While resin is cast round a transformer coil of about 2 kg, four feet must hold the coil at the right distance from the mould. They stay in the casting for good.

Take the mould's rear face as datum. At each foot, a fixed pin 4 mm in diameter and 5 mm high stands up from it. On the same axis a plastic peg points down from the coil. Its tip is at 12.7 mm and is 3.8 mm across, growing to 3.9 mm at 17.7 mm. The coil's soft wrapping starts at 18.7 mm and must not be pressed. The foot is glued to the peg before casting.

The foot's end shows on the finished rear face, near a live 660 V busbar, so no damp path may open along it or through it. The casting is silica-filled epoxy. Yearly need: 20,000.

A foot that stays in epoxy should be epoxy itself, so that the two bond and expand nearly alike. Filled epoxy compound is compression moulded, then tumbled matt and washed to give the casting a clean, rough surface to grip.

The foot is 17.7 mm long, which stops 1 mm short of the wrapping. Each end has a socket, one for the pin and one for the peg. The peg's socket is 5 mm deep and 4.2 mm across at the mouth. The peg's tip rests on the socket's floor and sets the coil's height. Between the sockets 7.2 mm stays solid, so nothing leads through to the coil.

A rear socket of the same size is too tight for the pin. It narrows to 4.03 mm at its floor, which leaves 0.03 mm of play across and none in depth, and moulded sockets vary by more than that. A foot that jams or bottoms on its pin stands off the mould, lifts the coil and lets resin under its end. So the rear socket is 5.5 mm deep and 4.4 mm across at the mouth, which makes it 4.2 mm at its floor. The pin has 0.2 mm of play across and 0.5 mm in depth, and the wall round it is still 2.3 mm.

The outside grows from 9 mm at the rear face to 9.6 mm at the coil. This 1° lets the foot leave its tool, and the wide end inside keeps it from being drawn out of the casting.

CAD program (CadQuery, mm):

```python
"""Spacer. A foot for the coil: its upper socket takes a peg of the case, its lower one a pin of the mould's rear half."""

import math

import cadquery as cq

BODY_D = 70  # the casting's depth between its front and rear faces
DRAFT = 1  # degrees: the outside widens from the rear face to the coil, each socket narrows toward its floor
FACE = BODY_D / 2  # from the middle of the casting's depth to its rear face
CORE_D = 22
FOAM_FITTED = 0.7
CASE_FLOOR = 1.6
PEG_D, PEG_L, PEG_PLAY = 4, 9, 0.2
CASE_H = CORE_D / 2 + FOAM_FITTED + CASE_FLOOR
SPACER_D, SOCKET_DEPTH = 9, 5
PIN_SOCKET_D, PIN_SOCKET_DEPTH = 4.4, 5.5  # clears the mould's pin, 4 across and 5 high
SPACER_H = FACE - CASE_H - PEG_L + SOCKET_DEPTH

slope = math.tan(math.radians(DRAFT))
top_r = SPACER_D / 2 + SPACER_H * slope
socket_r = (PEG_D + PEG_PLAY) / 2
socket_end_r = socket_r - SOCKET_DEPTH * slope
pin_socket_r = PIN_SOCKET_D / 2
pin_socket_end_r = pin_socket_r - PIN_SOCKET_DEPTH * slope

spacer = (
    cq.Workplane("XZ")
    .polyline(
        [
            (0, PIN_SOCKET_DEPTH),
            (pin_socket_end_r, PIN_SOCKET_DEPTH),
            (pin_socket_r, 0),
            (SPACER_D / 2, 0),
            (top_r, SPACER_H),
            (socket_r, SPACER_H),
            (socket_end_r, SPACER_H - SOCKET_DEPTH),
            (0, SPACER_H - SOCKET_DEPTH),
        ]
    )
    .close()
    .revolve(360, (0, 0), (0, 1))
)

result = spacer
```
